When a source opens, a spring throws its crank round, and something has to stop the crank 33° from closed. That is this part; each switch has two, one for each source, so 20,000 a year.

It sits on the outside of a steel cheek, round a 5 mm soft steel shank that comes through the cheek and can be formed over at its end. With the contact shaft as datum, the shank lies 17 mm to the rear and 15 mm toward the switch's middle. The open crank's pin should come to rest 17.1 mm to the rear and 5.6 mm toward the middle. The crank's end is round, with a radius of 5.5 mm about that pin.

Above the cheek's face, the crank occupies 1 to 4 mm, and a link sweeps past from 4.3 mm.

Each opening brings about 0.44 J and an estimated 2.6 kN, still to be tested, 6,000 times.

The crank's pin rests 9.44 mm from the shank, and its end takes 5.5 mm of that. A stop of 3.94 mm radius remains, so the ring is 7.9 mm across. Being round, it needs no turning into place, and the same piece serves both sources.

At 3.5 mm high it meets 2.5 of the crank's 3 mm and stays 0.8 mm under the link. A raised rivet head would use up that gap, so the outer end of the bore has a countersink, 0.8 mm deep, into which the shank is riveted almost flush.

The wall is 1.4 mm. The blow passes through it to the shank, over 5 x 2.7 mm of straight bore: about 190 MPa.

C10C is tough and takes the blows without the risk of chipping that a hard ring would bring. It does get a flat, as the crank is case-hardened: radii of 5.5 and 3.94 mm, meeting over 2.5 mm under 2.6 kN, would reach about 4,100 MPa if they stayed elastic. Headed C10C yields at roughly 500 MPa and flows under about three times that, so the first blow leaves a flat some 0.7 mm wide and 0.03 mm deep, which lets the crank 0.1° further. How much it grows in 6,000 blows is still to be tested. I head it with a web in the bore, then pierce the web, which wastes far less than turning from bar. Zinc plating finishes it.

The model, in build123d:

```python
"""Stop ring, about its own axis: z = 0 lies on the cheek's face, and z points away from the cheek.
The places below only serve to find its diameter. They are (rearward from the panel, upward from the switch's middle), not from the contact shaft."""

from math import cos, dist, radians, sin, sqrt
from build123d import *

SIDES = (1, -1)  # source I above, source II below
SHAFT_Y = -95
SHAFT_W = 37
SHAFTS = [(SHAFT_Y, s * SHAFT_W) for s in SIDES]
THROW = 33
CRANK = 18
CRANK_END = 11
CRANK_CLOSED = 15
LINK = 37
KNEE_W = 7
PIN = 5
RING_HIGH = 3.5
RING_SINK = 0.8
SELECTOR_PIVOT = (-78, 22)


def polar(centre, radius, angle):
    return centre[0] + radius * cos(radians(angle)), centre[1] + radius * sin(radians(angle))


def toggle(turn):
    """Crank pin and knee of the upper linkage, with its shaft so many degrees from closed."""
    pin = polar(SHAFTS[0], CRANK, CRANK_CLOSED + turn)
    return pin, (pin[0] + sqrt(LINK**2 - (pin[1] - KNEE_W) ** 2), KNEE_W)


STOP_RINGS = [(SELECTOR_PIVOT[0], s * SELECTOR_PIVOT[1]) for s in SIDES]  # the axes of the two shanks
RING_D = 2 * dist(toggle(-THROW)[0], STOP_RINGS[0]) - CRANK_END


def outline(*corners):
    """A polygon; a third number rounds that corner."""
    points = [c[:2] for c in corners]
    if sum(a[0] * b[1] - a[1] * b[0] for a, b in zip(points, points[1:] + points[:1])) < 0:
        points.reverse()
    with BuildSketch() as s:
        Polygon(*points, align=None)
        for a, b, radius in (c for c in corners if len(c) == 3):
            fillet(s.vertices().sort_by_distance((a, b, 0))[0], radius)
    return s.sketch


ADD = Mode.ADD


def revolve_z(*profile, mode=ADD):
    """The profile is in (radius, height)."""
    revolve(outline(*profile).moved(Plane.XZ.location).faces(), Axis.Z, mode=mode)


def round_piece(*profile):
    with BuildPart() as p:
        revolve_z(*profile)
    return p.part


result = round_piece((PIN / 2, 0), (RING_D / 2, 0), (RING_D / 2, RING_HIGH), (PIN / 2 + RING_SINK, RING_HIGH), (PIN / 2, RING_HIGH - RING_SINK))
```
